The iron base of a rifle rest stands on pointed screws. Once the base is level, each front screw must be locked so that it neither turns nor rattles in its thread. This part does that.

- Datum: the top face of the screw's boss, z = 0, on the screw's axis.
- The screw is M10 × 1.5, brass. It is threaded through the lower 22 mm of the boss and leaves it through a 10.5 mm clearance hole.
- The boss is 26.4 mm across at the top, with a 1 mm rounded edge.
- A knob fixed to the screw has its underside at z = 12 mm in the middle setting. At least 5 mm of downward screw travel must remain when the part is in place.
- Tightened and freed with bare fingers, about 1 Nm.
- Outdoors, damp, oily hands.
- 600 a year.

The part has to pull the screw upward against the boss, so it is a threaded ring that works as a jam nut. At 1 Nm and a torque factor of 0.2, the M10 thread gives about 500 N, which takes up the play and holds by friction.

It is 6 mm thick: four turns of thread, and 6 mm of travel left under the knob. The 31 mm diameter overhangs the boss by 2.3 mm all round, so fingers reach the knurled rim without rubbing on the iron.

Finger torque asks little of the thread, so 6061 aluminium is enough. It is turned from bar, tapped right through and anodised black against damp. Both rims have the same 0.5 mm chamfer, so the ring can go on either way up.

The part in CadQuery (millimetres):

```python
"""Front ring. The knurl on its rim is rolled on but not drawn."""

import cadquery as cq

edge = 0.5
foot_m = 10
front_ring_d = 31
ring_t = 6

result = (
    cq.Workplane("XY")
    .circle(front_ring_d / 2)
    .extrude(ring_t)
    .edges("%CIRCLE")
    .chamfer(edge)
    .faces(">Z")
    .workplane(origin=(0, 0, 0))
    .hole(foot_m)
)
```
